One insulator lies on each end of a wound iron stack; both ends use the same part. Heights are from the iron's face, angles from one tooth.

- Stack: bore 18.8 mm, six teeth 4.2 mm wide. Slots run from 10.2 to 14.7 mm radius, with 2.4 mm mouths. Behind each tooth is a 3.05 mm notch centred at 17.25 mm radius.
- Screws pass the notches at 0° and 180°. Those at 60° and 300° are free.
- Coils: wound over the part at 10.8 to 14.25 mm radius, building up to 5 mm. At least 3 mm of creepage from wire to iron, at 325 V.
- Circuit board on one end: underside at 8.7 mm, with 1.2 mm holes at 15.35 mm radius, 60° and 300°.
- Brake on the other end: a flat plate at 11.16 mm. Its three screw heads, 4.5 mm across at 15.5 mm radius, lie midway between teeth and reach down to 8.66 mm.
- Temperature sensor: 4.5 × 2 × 1.6 mm, under the coil at 240°, from 11.1 mm radius.
- Surrounding bore 37.4 mm at one end of the stack, 38 mm at the other.
- 120 °C in use; 4,000 a year.

Creepage sets the base: a plate 3 mm thick with the stack's own slot shape, so the slot films run straight through it. It is 37 mm across, which keeps it clear of the barrel.

Each tooth gets two walls. The inner one, 2.9 mm high, keeps the end turns off the rotor. The outer one is 5.7 mm high, more than the winding's 5 mm, and carries the board at 8.7 mm. Two 1 mm pegs locate the board, and two 2.4 mm pegs underneath enter the free notches and stop the part turning while it is wound. The other four notches stay open. A channel 2.1 mm wide sinks the sensor flush under its coil.

Glass-filled PBT of V0 grade withstands the heat and the pull of the wire. At 4,000 a year one mould serves both ends. On the brake's end the board pegs are idle; they end at 10.2 mm, 0.96 mm short of its plate, and the screw heads lie between the walls. It parts at the face that lies on the iron, and the tall walls have 0.75° of draft. The gate is on the tip of a stack peg, where its mark hangs free in the notch.

CAD program (build123d, mm):

```python
"""End insulator."""

from math import cos, radians, sin
from build123d import *

DOWEL_PLAY = 0.05
STACK_DOWEL = (3, 4)
TIE_PCD = 34.5
STATOR_D = 38
STATOR_BORE = 18.8
SLOTS = 6
STACK_NOTCH_W = STACK_DOWEL[0] + DOWEL_PLAY
TOOTH_W = 4.2
SHOE_R = 10.2
YOKE_R = 14.7
SLOT_MOUTH = 2.4
SLOT_CORNER_R = 0.6
LINER_T = 0.25
WEDGE_T = 0.35
INSULATOR_D, INSULATOR_T, INNER_WALL_H, OUTER_WALL_H, WALL_T, WALL_W = 37, 3, 3, 5.7, 1.3, 7   # 3 of creepage from wire to iron
STACK_PEG_D, BOARD_PEG_D, PEG_L, PEG_ANGLES = 2.4, 1, 1.5, (60, 300)
STACK_PEG_R = (TIE_PCD - STACK_NOTCH_W + STACK_PEG_D) / 2 + 0.05
COIL_SPAN = (SHOE_R + LINER_T + WEDGE_T, YOKE_R - LINER_T - 0.2)
THERMISTOR, THERMISTOR_R, THERMISTOR_ANGLE = (4.5, 2, 1.6), 11.1, 240   # long, wide, thick; it is wound in under an end turn
BOARD_PEG_R = YOKE_R + WALL_T / 2


def polar(radius, angle):
    return radius * cos(radians(angle)), radius * sin(radians(angle))


def around(radius, angles, z=0):
    return [Location((*polar(radius, a), z), (0, 0, a)) for a in angles]


def notches(radius, angles, width):
    """Notches in a rim, their round ends on a circle."""
    with BuildSketch() as cuts, Locations(*around(radius + width, angles)):
        SlotCenterToCenter(2 * width, width)
    return cuts.sketch


def slot_outline(inset=0.0):
    """The slot between the teeth at 0 and 60 degrees, turned to lie on +x, without its mouth."""
    half = 180 / SLOTS
    corners = [Vector(SHOE_R + inset, TOOTH_W / 2 + inset), Vector(YOKE_R - inset, TOOTH_W / 2 + inset)]
    near, far = [c.rotate(Axis.Z, -half) for c in corners]
    with BuildSketch() as slot:
        Polygon(((SHOE_R + inset) / cos(radians(half)), 0), (near.X, near.Y), (far.X, far.Y), ((YOKE_R - inset) / cos(radians(half)), 0), (far.X, -far.Y), (near.X, -near.Y), align=None)
        fillet(slot.vertices().sort_by(Axis.X)[:-1].filter_by(lambda v: abs(v.Y) > 1), SLOT_CORNER_R - inset)
        fillet(slot.vertices().sort_by(Axis.X)[-1], SLOT_CORNER_R - inset)
    return slot.sketch


def stator_outline(outside):
    with BuildSketch() as outline:
        Circle(outside / 2)
        Circle(STATOR_BORE / 2, mode=Mode.SUBTRACT)
        with PolarLocations(0, SLOTS, start_angle=180 / SLOTS):
            add(slot_outline(), mode=Mode.SUBTRACT)
            Rectangle(YOKE_R, SLOT_MOUTH, align=(Align.MIN, Align.CENTER), mode=Mode.SUBTRACT)
    return outline.sketch


TOOTH_ANGLES = [360 * k // SLOTS for k in range(SLOTS)]

top = Plane.XY.offset(INSULATOR_T)
with BuildPart() as p:
    extrude(stator_outline(INSULATOR_D), INSULATOR_T)
    with BuildSketch(top):   # walls that keep the coils off the rotor
        with PolarLocations(SHOE_R, SLOTS):
            Rectangle(2 * WALL_T, WALL_W, align=(Align.MAX, Align.CENTER))
            Rectangle(2 * (COIL_SPAN[0] - SHOE_R), TOOTH_W - 2 * SLOT_CORNER_R)
        Circle(STATOR_BORE / 2, mode=Mode.SUBTRACT)
    extrude(amount=INNER_WALL_H - 0.1)
    with BuildSketch(top):   # walls that carry the board
        with PolarLocations(BOARD_PEG_R, SLOTS):
            Rectangle(WALL_T, WALL_W)
    extrude(amount=OUTER_WALL_H, taper=0.75)
    extrude(notches(TIE_PCD / 2, [a for a in TOOTH_ANGLES if a not in PEG_ANGLES], STACK_NOTCH_W), INSULATOR_T + OUTER_WALL_H, mode=Mode.SUBTRACT)
    with Locations(*around(THERMISTOR_R, [THERMISTOR_ANGLE], INSULATOR_T - THERMISTOR[2])):   # the thermistor's channel
        Box(STATOR_D / 2, THERMISTOR[1] + 0.1, STATOR_D / 2, align=(Align.MIN, Align.CENTER, Align.MIN), mode=Mode.SUBTRACT)
    with Locations(*around(BOARD_PEG_R, PEG_ANGLES, INSULATOR_T + OUTER_WALL_H)):
        Cylinder(BOARD_PEG_D / 2, PEG_L, align=(Align.CENTER, Align.CENTER, Align.MIN))
    with Locations(*around(STACK_PEG_R, PEG_ANGLES)):   # pegs in the stack's free notches
        Cylinder(STACK_PEG_D / 2, PEG_L, align=(Align.CENTER, Align.CENTER, Align.MAX))

result = p.part
```
